This short shaft brings a toothed belt's drive into the strain wave reducer that pitches a robot's wrist. Positions are measured along its axis from the wrist centre outward. A 4 × 9 × 4 mm bearing in the wrist supports it from 19 to 23 mm, and a 10 × 19 × 5 mm bearing in the forearm from 37.5 to 42.5 mm. Between them, from 24 to 37.5 mm, sits the reducer's wave generator, bored 6 mm, with a 2 mm keyway and, opposite, an M2 set screw at 27 mm. The belt is HTD 3M, 4 mm wide, centred at 47 mm, and comes from an equal flanged pulley of 20 teeth. A cover begins at 51 mm. The motor peaks at 0.29 N m and 6,000 rpm, in both directions. Production is 1,200 a year.

Only 8.5 mm lie between the outer bearing and the cover, too little for a separate pulley with a clamping hub. So the 20 teeth are cut into the shaft's own end, 5 mm wide and 18.3 mm across. Shaft and pulley are one piece of C45: turned, milled, grooved and blackened.

The diameters rise from the inner end, so everything slides on from there: 3.99 mm in the small bearing, 6 mm in the wave generator, 10.007 mm as a tight seat for the large bearing, then a 12 mm shoulder. The small bearing stays free to slide, so that the shaft is held endways only once. If the 6 mm diameter began at 23 mm, right against the bearing's inner ring, any error in length would load it endways. So the 3.99 mm diameter runs on to 23.5 mm; that leaves a 0.5 mm gap, and the wave generator, which begins at 24 mm, keeps its whole seat.

A 2 × 2 × 6 mm key carries the reversing torque: 0.29 / 0.003 = 97 N on about 3.2 mm² of flank, or 30 MPa. The set screw bears on a flat 0.5 mm deep on the opposite side and only keeps the generator in place.

The pulley has no flanges, since the motor's pulley already guides the belt.

The part in build123d (millimetres):

```python
"""J5 input shaft."""

import math
from collections import namedtuple
from build123d import *

Holes = namedtuple("Holes", "up level spots d depth kind through counterbore bottoming", defaults=("drill", False, None, False))
Flat = namedtuple("Flat", "up level rise outline cutter", defaults=(14,))
Turned = namedtuple("Turned", "start outside inside edge", defaults=((), 0.3))  # steps are (diameter, up to z)


def ring(pcd, count, first=0, centre=(0, 0)):
    turns = [math.radians(first + 360 * k / count) for k in range(count)]
    return [(centre[0] + pcd / 2 * math.cos(a), centre[1] + pcd / 2 * math.sin(a)) for a in turns]


def toward(start, angle, distance):
    return ring(2 * distance, 1, angle, start)[0]


def oblong(u0, v0, u1, v1, r):
    return [(u0 + r, v0 + r, r), (u1 - r, v0 + r, r), (u1 - r, v1 - r, r), (u0 + r, v1 - r, r)]


def flipped(outline):
    return [(u, -v, *rest) for u, v, *rest in reversed(outline)]


def symmetric(half):
    return half + flipped(half)


def pitch_radius(teeth):
    return teeth * BELT_PITCH / (2 * math.pi)


PITCH = {2: 0.4, 2.5: 0.45, 3: 0.5, 4: 0.7, 5: 0.8, 6: 1, 8: 1.25}
LEAD_IN = 0.5
PRESS = 0.014  # twice the interference of the large bearing's inner ring
SLIP = 0.01
SHAFT_FLAT = 0.5
Key = namedtuple("Key", "width length in_shaft in_hub at")  # DIN 6885 A, tight in the shaft (P9) and sliding in the hub
BELT_PITCH = 3
BELT_LAND = 0.38
GROOVE_RADIUS, GROOVE_DEPTH, GROOVE_TIP, GROOVE_MOUTH = 0.95, 1.28, 0.3, 2.54  # root and tip radius, joined by flanks that open by about 10 degrees
BELT = {"J1": (78, 60, 30, 6), "J2": (104, 45, 30, 6), "J3": (113, 45, 30, 6), "J4": (74, 45, 30, 6),
        "J5": (86, 20, 20, 4), "J6": (86, 20, 20, 4)}  # teeth of belt, driven pulley and motor pulley; width
FOREARM_MID = -2
FOREARM_HALF = 40
FOREARM_RIGHT = FOREARM_MID - FOREARM_HALF
FORK_RIGHT = -37
WRIST_BELT_OUT = 5  # the belts' middles, beyond the casting's sides
J5_PCD = 44
INPUT_BEARING = (10, 19, 5)
J5_TIP_BEARING = (4, 9, 4)
CupSet = namedtuple("CupSet", "od width pcd teeth length boss boss_thick bore boss_pcd boss_thread shaft dowel dowel_pcd")
SET_14 = CupSet(50, 8, J5_PCD, 35.56, 16, 23, 2, 9, 17, 3, 6, 3, 18)  # J5
J5_OUTPUT = FORK_RIGHT + SET_14.length
SMALL_PULLEY, SMALL_PULLEY_WIDTH = 2 * (pitch_radius(BELT["J5"][1]) - BELT_LAND), 5
J5_PULLEY_END = WRIST_BELT_OUT - FOREARM_RIGHT + SMALL_PULLEY_WIDTH / 2
J5_INPUT_BEARING_AT = 37.5
J5_SET_SCREW = 27
J5_TIP_GAP = 0.5  # from the small bearing's inner ring to the 6 mm diameter, so that the ring can slide
J5_SHAFT = Turned(-J5_OUTPUT - 2, [(J5_TIP_BEARING[0] - SLIP, 2 - J5_OUTPUT + J5_TIP_GAP), (SET_14.shaft, J5_INPUT_BEARING_AT), (INPUT_BEARING[0] + PRESS / 2, J5_INPUT_BEARING_AT + INPUT_BEARING[2]),
                                   (12, J5_PULLEY_END - SMALL_PULLEY_WIDTH), (SMALL_PULLEY, J5_PULLEY_END)])
FLAT_LENGTH, J5_KEY = 3.5, Key(2, 6, 1.2, 1, 33)
J5_SHAFT_FLATS = [(J5_SET_SCREW, SET_14.shaft)]
WAY = {"X": Vector(1, 0, 0), "Y": Vector(0, 1, 0), "Z": Vector(0, 0, 1)}
ACROSS = {"X": "YZ", "Y": "XZ", "Z": "XY"}


def sense(up):
    return -1 if up[0] == "-" else 1


def level_plane(axis, level):
    """A sketch plane across the axis, whose own x and y are the other two coordinates."""
    u, v = (WAY[a] for a in ACROSS[axis])
    return Plane(WAY[axis] * level, u, u.cross(v))


def seat(up, level, spot=(0, 0), turn=0):
    """A place on a face: z along the way the face looks, x turned from the face's first coordinate toward its second."""
    u, v = (WAY[a] for a in ACROSS[up[1]])
    a = math.radians(turn)
    return Plane(WAY[up[1]] * level + u * spot[0] + v * spot[1], u * math.cos(a) + v * math.sin(a), WAY[up[1]] * sense(up)).location


def arcs(outline, grow=0, least=0.5):
    """The corners of an outline grown all round: centre, signed radius, and the angles of the outward normal where each begins and ends."""
    normals = [math.degrees(math.atan2(b[1] - a[1], b[0] - a[0]) - math.acos((a[2] - b[2]) / math.dist(a[:2], b[:2]))) for a, b in zip(outline, outline[1:] + outline[:1])]
    corners = []
    for k, (u, v, r) in enumerate(outline):
        sweep = (normals[k] - normals[k - 1]) % 360 if r > 0 else -((normals[k - 1] - normals[k]) % 360)
        radius = max(r + grow, min(r, least)) if r > 0 else min(r + grow, max(r, -least))
        centre = (u, v) if radius == r + grow else toward((u, v), normals[k - 1] + sweep / 2, (r + grow - radius) / math.cos(math.radians(sweep / 2)))
        corners.append((centre, radius, normals[k - 1], normals[k - 1] + sweep))
    return corners


def contour(axis, level, outline, grow=0):
    at = level_plane(axis, level).from_local_coords
    if len(outline) == 1:
        return Wire.make_circle(outline[0][2] + grow, Plane(seat("+" + axis, level, outline[0])))
    corners = [[at(toward(centre, a, r)) for a in (a0, (a0 + a1) / 2, a1)] for centre, r, a0, a1 in arcs(outline, grow)]
    return Wire([edge for p, q in zip(corners, corners[1:] + corners[:1]) for edge in (Edge.make_three_point_arc(*p), Edge.make_line(p[2], q[0]))])


def prism(axis, outline, start, end, grow=0):
    return Solid.extrude(Face(contour(axis, start, outline, grow)), WAY[axis] * (end - start))


def spun(section, place=Location()):
    """A section of (radius, z) points revolved about the place's z."""
    return Solid.revolve(Face(Wire.make_polygon([(r, 0, z) for r, z in section])), 360, Axis.Z).moved(place)


def half_section(piece):
    """(radius, z) round a turned piece, with a lead-in chamfer on every outside corner."""
    def steps(sizes):
        return [(d / 2, z) for (d, to), start in zip(sizes, [piece.start] + [to for _, to in sizes]) for z in (start, to)]

    corners = steps(piece.outside) + steps(piece.inside or [(0, piece.outside[-1][1])])[::-1]
    section = []
    for a, b, c in zip(corners[-1:] + corners, corners, corners[1:] + corners[:1]):
        if b[0] and (b[0] - a[0]) * (c[1] - b[1]) > (b[1] - a[1]) * (c[0] - b[0]):
            edge = min(piece.edge, 0.4 * math.dist(a, b), 0.4 * math.dist(b, c))
            section += [tuple(p + (q - p) * edge / math.dist(b, far) for p, q in zip(b, far)) for far in (a, c)]
        else:
            section.append(b)
    return section


def hole_section(holes):
    """(radius, z) of what drill, tap and counterbore take away, from the face down."""
    r, depth = holes.d / 2, holes.depth + holes.through
    mouth = [(holes.counterbore[0] / 2, 0), (holes.counterbore[0] / 2, -holes.counterbore[1]), (r, -holes.counterbore[1])] if holes.counterbore else [(r, 0)]
    if holes.through or holes.kind == "drill":
        return [(0, 0), *mouth, (r, -depth), (0, -depth)]
    pilot, deeper = pilot_drill(holes)
    return [(0, 0), *mouth, (r, -depth), (pilot / 2, -depth), (pilot / 2, -depth - deeper), (0, -depth - deeper)]


def pilot_drill(holes):
    """The drill before a tap or reamer, and how much deeper it goes; a bottoming tap follows a flat-ended drill."""
    return (holes.d - PITCH[holes.d], (1.75 if holes.bottoming else 3) * PITCH[holes.d]) if holes.kind == "tap" else (holes.d - (0.2 if holes.d < 13 else 0.25), 1)


def removed(cut):
    """The solids that one machined feature takes away."""
    way = sense(cut.up)
    if isinstance(cut, Holes):
        return [spun(hole_section(cut), seat(cut.up, cut.level, spot)) for spot in cut.spots]
    if isinstance(cut, Flat):
        return [prism(cut.up[1], cut.outline, cut.level, cut.level + way * cut.rise)]
    r, depth = cut.d / 2, way * (cut.level - cut.floor)
    mouth = [(r + LEAD_IN, 0), (r, -LEAD_IN)] if cut.fit else [(r, 0)]
    return [spun([(0, 0), *mouth, (r, -depth), (0, -depth)], seat(cut.up, cut.level, cut.centre))]


def machine(cuts, **islands):
    """Cuts the features from the part being built; an island is an outline that the feature of that name leaves standing."""
    for name, cut in cuts.items():
        solids, island = removed(cut), islands.get(name.replace(" ", "_"))
        if island:
            solids = [solids[0].cut(removed(cut._replace(outline=island))[0])]
        add(solids, mode=Mode.SUBTRACT)


def turned(piece, cuts=None):
    with BuildPart() as part:
        with BuildSketch(Plane.XZ):
            Polygon(*half_section(piece), align=None)
        revolve(axis=Axis.Z)
        machine(cuts or {})
    return part.part


def groove(teeth):
    """The outline of the groove on the x axis: its root, the rounded tips of the two teeth, and the open air beyond."""
    outside, half = pitch_radius(teeth) - BELT_LAND, GROOVE_MOUTH / 2
    tip = math.sqrt((outside + 0.01 - GROOVE_TIP) ** 2 - half ** 2)
    return [(outside - GROOVE_DEPTH + GROOVE_RADIUS, 0, GROOVE_RADIUS), *symmetric([(tip, -half, -GROOVE_TIP), (tip + GROOVE_TIP + 1, -half - 0.2, 1)])]


def cut_grooves(teeth, start, end):
    """The belt's grooves round the part being built."""
    with BuildSketch(Plane.XY.offset(start)) as grooves:
        with PolarLocations(0, teeth, 180):
            add(Face(contour("Z", 0, groove(teeth))))
    extrude(grooves.sketch, end - start, mode=Mode.SUBTRACT)


def shaft_flats(flats):
    return {f"flat {k + 1}": Flat("+X", d / 2 - SHAFT_FLAT, SHAFT_FLAT, oblong(-6, z - FLAT_LENGTH / 2, 6, z + FLAT_LENGTH / 2, 1.6), 3) for k, (z, d) in enumerate(flats)}


def key_outline(key):
    return [(0, key.at + way * (key.length - key.width) / 2, key.width / 2) for way in (-1, 1)]


def key_seat(key, shaft):
    """Opposite the set screw's flat."""
    return {"key seat": Flat("-X", key.in_shaft - shaft / 2, key.width, key_outline(key), 1.5)}


piece = J5_SHAFT
cuts = shaft_flats(J5_SHAFT_FLATS) | key_seat(J5_KEY, SET_14.shaft)

end = piece.outside[-1][1]
with BuildPart() as shaft:
    add(turned(piece, cuts))
    cut_grooves(BELT["J5"][1], end - SMALL_PULLEY_WIDTH, end)

result = shaft.part
```
